Please design the floor of the truck's hydraulic oil tank. It closes the tank below and holds it on a steel mounting plate.

Datum: centre of the tank's footprint, on the mounting plate.
- The tank's walls are 3 mm sheet, 290 (x) × 440 mm (y) outside, and stand on your part.
- The mounting plate has M8 threads at x ±120, y ±240.
- It also has a 60 mm hole at x 0, y −180. The drain socket hangs in it under your part: 36 mm outside, 16 mm long, for a plug with an M24 thread.

Full of oil, the tank weighs about 95 kg. Allow for bumps of 3 g, or 2.8 kN. It must stay oil-tight, and the four screws must be reachable from above with the tank in place. We need 40 a year.

The floor has to seal, carry the walls and pass 2.8 kN to four screws, 0.7 kN each. A flat laser-cut plate of S235 does all three and welds readily to sheet walls.

I make it 6 mm thick, twice the walls, because the screws clamp it and the drain socket is welded to it. It measures 310 × 510 mm. That leaves a 10 mm ledge along the long walls for the outside weld, and 35 mm at each end for the screws. Their centres lie 20 mm outside the end walls, so a 13 mm M8 head keeps 13.5 mm from the sheet and a key fits from above. The holes are 9 mm.

The drain hole is 26 mm: it leaves the socket's bore open, and the 36 mm socket still overlaps the plate by 5 mm all round for its weld. The corners are rounded by 10 mm.

The model, in build123d:

```python
"""Tank base."""

from build123d import *

SIDES = (-1, 1)
CLEAR = {3: 3.4, 4: 4.5, 5: 5.5, 6: 6.6, 8: 9, 10: 11, 12: 13.5, 16: 17.5, 20: 21.5}
TANK = (290, 440, 580)
TANK_BASE_T = 6
TANK_SCREW = (120, 240)
DRAIN_Y = -180
TANK_BOSS_HOLE = 26


def grid(xs, ys):
    return [(x, y) for x in xs for y in ys]


def both(*values):
    return [side * v for v in values for side in SIDES]


def pierce(points, d):
    with Locations(*points):
        Circle(d / 2, mode=Mode.SUBTRACT)


with BuildPart() as plate:
    with BuildSketch():
        RectangleRounded(TANK[0] + 20, 2 * TANK_SCREW[1] + 30, 10)
        pierce(grid(both(TANK_SCREW[0]), both(TANK_SCREW[1])), CLEAR[8])
        pierce([(0, DRAIN_Y)], TANK_BOSS_HOLE)
    extrude(amount=TANK_BASE_T)

result = plate.part
```
